Shaft for a 750 W servo motor with a brake, 10,000 a year. Stations z run rearward from the mounting face.

- Output: 19 h6 from z = -35 to -5, key 6 x 6 x 22, M6 thread 25 deep.
- Lip seal, 20 bore: z = 3 to 8.
- Front bearing, 20 bore: z = 10 to 24, locates the shaft both ways.
- Rotor stack: 22 bore, from z = 38.5, 60 ± 0.5 long, with an inner key 3.96 wide and 0.7 high.
- Brake magnet: 23 bore, up to z = 138.
- Brake hub: 15.04 bore, z = 143 to 154, against a shoulder, key 5 x 5 x 10.
- Rear bearing, 15 bore: z = 155 to 166, against a shim ring 15.1 x 21 x 1 behind the hub.
- Encoder: 9 bore, ending at z = 183, with a flat 3.8 from the axis in line with the rotor's key, held by an axial M3 screw.
- Loads: 335 N across at z = -20, 167 N along, 7.17 N m peak, 4.0 N m from the brake.

Everything has to slide on from one end or the other, so the diameters fall both ways from a 26 mm collar at z = 24 to 38.5. The collar is the shoulder for the front bearing and for the rotor.

The bending moment peaks at the front bearing: 335 N x 37 mm = 12.4 N m. Even at the 19.5 mm relief groove beside it that is only 17 MPa, so the neighbours set the sizes, not strength. I turn the shaft from 42CrMo4 bar that is already heat-treated, so no hardening bends it after machining. The seats are ground between 60 degree centres, and relief grooves 0.25 deep let the wheel run out at the shoulders.

Circlip grooves hold the front bearing and the rotor. The rotor's groove starts at z = 99, which leaves room for the longest stack. The rotor and hub keyways and the encoder flat all face the same way.

The part in build123d (millimetres):

```python
"""Shaft."""

import math
from build123d import *

FLANGE_L = 10
HOUSING_L = 95
PLATE_L = 10
BRAKE_HOUSING_L = 41
Z_HOUSING = FLANGE_L
Z_PLATE = Z_HOUSING + HOUSING_L
Z_BRAKE_HOUSING = Z_PLATE + PLATE_L
Z_SHIELD = Z_BRAKE_HOUSING + BRAKE_HOUSING_L
CORE_DRAFT = 3
LEAD_IN = 0.5
PITCH = {2.5: 0.45, 3: 0.5, 4: 0.7, 6: 1}
BLIND = {2.5: (4, 4.7), 3: (10, 12), 4: (13, 16), 6: (25, 28)}
DRILL_POINT = 140
FRONT_BEARING, Z_FRONT_BEARING = (20, 47, 14), 10  # 6204
SHAFT_CLIP = (19, 1.3, 1.2, 4, 2.6, 2, 3.6)  # DIN 471 20 x 1.2
ROTOR_CLIP = (21, 1.3, 1.2, 4.2, 2.8, 2, 3.6)  # DIN 471 22 x 1.2
SHEET, SHEETS = 0.5, 120
STACK_L = SHEET * SHEETS
Z_STACK = 38.5
CORE_BORE = 22
STACK_ROOM = 0.5  # the rotor stack may be this much longer or shorter, and the circlip goes in behind the longest
Z_ROTOR_CLIP = Z_STACK + STACK_L + STACK_ROOM
CORE_SEAT_L = STACK_L + STACK_ROOM + 3.5  # the stack lies between the collar and a circlip
CORE_KEY, CORE_KEY_PLAY = (4, 0.7), (0.04, 0.2)  # the keyway's width and the rotor key's height; the key's play in width and in depth
PLATE_WEB_AT, PLATE_WEB = 9.5, 3.5
Z_BRAKE = Z_PLATE + PLATE_WEB_AT + PLATE_WEB
BRAKE_L = 20
AIR_GAP = 0.2
ARMATURE_T = 3.8
HUB_L = 11
SHIM = (15.1, 21, 1)  # DIN 988 15 x 21 x 1, the rear bearing's shoulder
HUB_KEY = (5, 10)
HUB_KEY_IN_SHAFT = 3
Z_ARMATURE = Z_BRAKE + BRAKE_L + AIR_GAP
Z_DISC = Z_ARMATURE + ARMATURE_T
Z_HUB = Z_DISC + 1  # clear of the armature
REAR_BEARING, Z_REAR_BEARING = (15, 35, 11), Z_HUB + HUB_L + SHIM[2]  # 6202
KEYWAY_FLOOR = REAR_BEARING[0] / 2 - HUB_KEY_IN_SHAFT
SHIELD_WEB_BACK = 15
ENCODER_PAD_H = 1
Z_ENCODER = Z_SHIELD + SHIELD_WEB_BACK + ENCODER_PAD_H
ENCODER_BORE = 9
ENCODER_SEAT = 11
ENCODER_FLAT, ENCODER_FLAT_L = 3.8, 6  # from the axis, in line with the rotor's key: it clocks the commutation tracks to the magnets
SHAFT_D, SHAFT_OUT, SHAFT_END_L = 19, 35, 30
KEYWAY, KEYWAY_DEEP, KEYWAY_FROM_TIP = (6, 22), 3.5, 4
END_THREAD, TIP_CHAMFER, CENTRE_SINK = 6, 0.8, 0.6
COLLAR_D = 26
RELIEF_W, RELIEF_DEEP = 1.3, 0.25  # at each ground shoulder
BEARING_FIT, CORE_FIT, SLIP_FIT = 0.012, 0.025, 0.02


def lean(height, angle=CORE_DRAFT):
    return height * math.tan(math.radians(angle))


def outline(corners, plane=Plane.XY):
    """A face through corners (x, y), or (x, y, radius) where they are rounded."""
    with BuildSketch(plane) as face:
        with BuildLine():
            Polyline(*[corner[:2] for corner in corners], close=True)
        make_face()
        for corner in corners:
            if len(corner) > 2:
                fillet(face.vertices().sort_by_distance((*corner[:2], 0))[0], corner[2])
    return face.sketch


def section(*corners):
    """Half a section through the axis, from (radius, z) corners."""
    return outline(corners, Plane.XZ)


def band(bore, outside, z0, z1):
    return section((bore / 2, z0), (outside / 2, z0), (outside / 2, z1), (bore / 2, z1))


def tapped_hole(size):
    """A blind tapped hole, from z = 0 down."""
    thread, deep = BLIND[size]
    core = (size - PITCH[size]) / 2
    with BuildPart() as hole:
        revolve(section((0, 0), (size / 2, 0), (size / 2, -thread), (core, -thread), (core, -deep),
                        (0, -deep - lean(core, 90 - DRILL_POINT / 2))), Axis.Z)
    return hole.part


def facing(z, way):
    """A work plane across the axis that looks to the rear (1) or to the front (-1)."""
    return Plane((0, 0, z), (1, 0, 0), (0, 0, way))


SHAFT_STEPS = [
    (SHAFT_D - 0.006, SHAFT_END_L - SHAFT_OUT),
    (FRONT_BEARING[0] + BEARING_FIT, Z_FRONT_BEARING + FRONT_BEARING[2]),
    (COLLAR_D, Z_STACK),
    (CORE_BORE + CORE_FIT, Z_STACK + CORE_SEAT_L),
    (FRONT_BEARING[0], Z_HUB),
    (REAR_BEARING[0] + BEARING_FIT, Z_REAR_BEARING + REAR_BEARING[2] + 1),
    (ENCODER_BORE - SLIP_FIT, Z_ENCODER + ENCODER_SEAT),
]
COLLAR = 2  # the largest step; each of the others has its lead-in at the end away from it
SHAFT_GROOVES = [  # diameter, from, width
    (SHAFT_CLIP[0], Z_FRONT_BEARING - SHAFT_CLIP[1], SHAFT_CLIP[1]),
    (ROTOR_CLIP[0], Z_ROTOR_CLIP, ROTOR_CLIP[1]),
    (FRONT_BEARING[0] - 2 * RELIEF_DEEP, SHAFT_STEPS[1][1] - RELIEF_W, RELIEF_W),
    *[(round(SHAFT_STEPS[k][0]) - 2 * RELIEF_DEEP, SHAFT_STEPS[k - 1][1], RELIEF_W) for k in (3, 5, 6)],
]
SHAFT_KEYWAYS = {  # width and length, floor, middle
    "output keyway": (KEYWAY, SHAFT_D / 2 - KEYWAY_DEEP, KEYWAY_FROM_TIP + KEYWAY[1] / 2 - SHAFT_OUT),
    "rotor keyway": ((CORE_KEY[0], CORE_SEAT_L + CORE_KEY[0]), CORE_BORE / 2 - CORE_KEY[1] - CORE_KEY_PLAY[1], Z_STACK + CORE_SEAT_L / 2),
    "hub keyway": (HUB_KEY, KEYWAY_FLOOR, Z_HUB + HUB_L / 2),
}


def shaft_path(steps=SHAFT_STEPS):
    """The shaft's outline from the tip to the encoder end, as (radius, station)."""
    path, start = [], -SHAFT_OUT
    for k, (d, end) in enumerate(steps):
        edge = TIP_CHAMFER if k == 0 else LEAD_IN
        foot = [] if k == 1 else [(d / 2 - edge, start)]  # the first step is all lead-in
        path += [*foot, (d / 2, start + edge)] if k <= COLLAR else [(d / 2, start)]
        path += [(d / 2, end - edge), (d / 2 - edge, end)] if k >= COLLAR else [(d / 2, end)]
        start = end
    return path


tip, tail = -SHAFT_OUT, SHAFT_STEPS[-1][1]
with BuildPart() as shaft:
    revolve(section((0, tip), *shaft_path(), (0, tail)), Axis.Z)
    for d, start, wide in SHAFT_GROOVES:
        revolve(band(d, COLLAR_D, start, start + wide), Axis.Z, mode=Mode.SUBTRACT)
    for size, z, way in ((END_THREAD, tip, -1), (3, tail, 1)):
        with Locations(facing(z, way)):
            add(tapped_hole(size), mode=Mode.SUBTRACT)
        mouth = size / 2 + CENTRE_SINK
        revolve(section((0, z), (mouth, z), (0, z - way * lean(mouth, 60))), Axis.Z, mode=Mode.SUBTRACT)  # 60 degree centre
    for (wide, long), floor, middle in SHAFT_KEYWAYS.values():
        with BuildSketch(Plane((0, floor, middle), (0, 0, 1), (0, 1, 0))):
            SlotOverall(long, wide)
        extrude(amount=wide, mode=Mode.SUBTRACT)
    with Locations((0, ENCODER_FLAT, tail)):
        Box(ENCODER_BORE, ENCODER_BORE, ENCODER_FLAT_L, align=(Align.CENTER, Align.MIN, Align.MAX), mode=Mode.SUBTRACT)

result = shaft.part
```
